One beam under the left wing of a cargo drone carries two lift motors and, through the rear motor's mount, the tail. With y forward from the main spar, it is clamped in two saddles, 14 wide and bored 70 mm, at y = 150 and -205. The motor mounts plug into its ends at y = 1,105 and -942; the motors' shafts stand at y = 1,220 and -1,000, lean 5° outboard and pull up to 486 N each; the tail adds up to 350 N at y = -1,820. Every mount is bonded in with epoxy, and clocked and secured by one M4 screw, 10 mm in from the beam's end and 5° round from its underside. Power leads run inside and enter from the inboard side at y = 76 through a 25 mm plug. A 5 mm dowel in the top of the rear saddle sets the beam's position. Sixty a year, used in salt air.

The saddles are round and the leads go inside, so a tube is the obvious beam. The tail bends it most: 350 N × 1,615 mm from the rear saddle is 565 N m. A 70 × 1.2 tube has 4,390 mm³, so it sees 129 MPa, and about three times that beside the dowel's hole; 7075-T6 yields near 500. That holds because the tail reaches 350 N only in fast flight, when the lift motors stand. The rear one at full pull would add 486 N × 795 mm, or 386 N m: together 952 N m, 217 MPa, and some 650 beside the hole, which is past yield. So the lift motors must stay off at speed. Stiffness is what suffers: the front end rises about 25 mm at full pull.

The 25 mm hole for the plug would be serious in the top or bottom. On the inboard side it lies on the neutral axis, where lift hardly stresses the wall.

The tube is sawn to 2,047 mm and drilled in a jig, because the holes set the angles: 5.1 on top for the dowel, and 4.1 near each end, turned 5° from the underside, so that the screws hold the motors at their lean. Paint keeps the salt off the outside only. Salt air also gets in through the mounts, where it would pit a bare 1.2 mm wall unseen. So the drilled tube gets a chemical conversion coat, inside and out and in its holes, before it is painted and bonded. That film alone doesn't last in salt air, so the bore also gets epoxy primer, poured through and drained with the holes taped over, and with 70 mm at each end masked for the mounts' glue.

The part in build123d (millimetres):

```python
"""Left boom. Its z axis is the brief's y, forward from the main spar; here y points up and x outboard, from the tube's axis."""

import math
from build123d import *

SIDES = (-1, 1)  # left, right
HARNESS_Y = 76
BOOM_D = 70
BOOM_WALL = 1.2
ROTOR_Y = (1220, -1000)
SADDLE_Y = (150, -205)
DOWEL_D = 5
BOOM_PLUG_D = 25
MOUNT_AHEAD = 58
MOUNT_BEHIND = 115
CLOCK_AT = 10
CLOCK_HOLE = 4.1
MOTOR_CANT = 5  # each leans outboard, so that its thrust adds to its torque in yaw
CUT = Mode.SUBTRACT


def sin(degrees):
    return math.sin(math.radians(degrees))


def cos(degrees):
    return math.cos(math.radians(degrees))


BOOM_TUBE_Y = (ROTOR_Y[1] + MOUNT_AHEAD, ROTOR_Y[0] - MOUNT_BEHIND)


def bore(start, way, d, depth):
    """Drills from start along way."""
    with BuildSketch(Plane(start, z_dir=way)) as mouth:
        Circle(d / 2)
    extrude(mouth.sketch, depth, mode=CUT)


def tube(d, wall, span, lead_in=0):
    """A tube along z."""
    with BuildPart() as piece:
        with BuildSketch(Plane.XY.offset(span[0])):
            Circle(d / 2)
            Circle(d / 2 - wall, mode=CUT)
        extrude(amount=span[1] - span[0])
        if lead_in:
            chamfer(piece.edges().filter_by(GeomType.CIRCLE).group_by(SortBy.RADIUS)[-1], lead_in)
    return piece.part


def clock_hole(d, z, angle=0):
    """Start and way of a radial hole in a tube or spigot along z, so many degrees round from its underside."""
    out = Vector(sin(angle), -cos(angle), 0)
    return out * d / 2 + Vector(0, 0, z), -out


def boom_holes(side):
    """For the plug, inboard on the neutral axis, where lift does not stress the tube; for the saddle's dowel above."""
    ways = [(*clock_hole(BOOM_D, y, angle), d, 10) for y, angle, d in ((HARNESS_Y, side * 90, BOOM_PLUG_D), (SADDLE_Y[1], 180, DOWEL_D + 0.1))]
    return ways + [(*clock_hole(BOOM_D, y - way * CLOCK_AT, side * MOTOR_CANT), CLOCK_HOLE, 5) for y, way in zip(BOOM_TUBE_Y, SIDES)]


side = -1

# Once drilled: conversion coat all over, then epoxy primer in the bore, but for 70 at each end, and paint outside
with BuildPart() as boom:
    add(tube(BOOM_D, BOOM_WALL, BOOM_TUBE_Y))
    for hole in boom_holes(side):
        bore(*hole)

result = boom.part
```
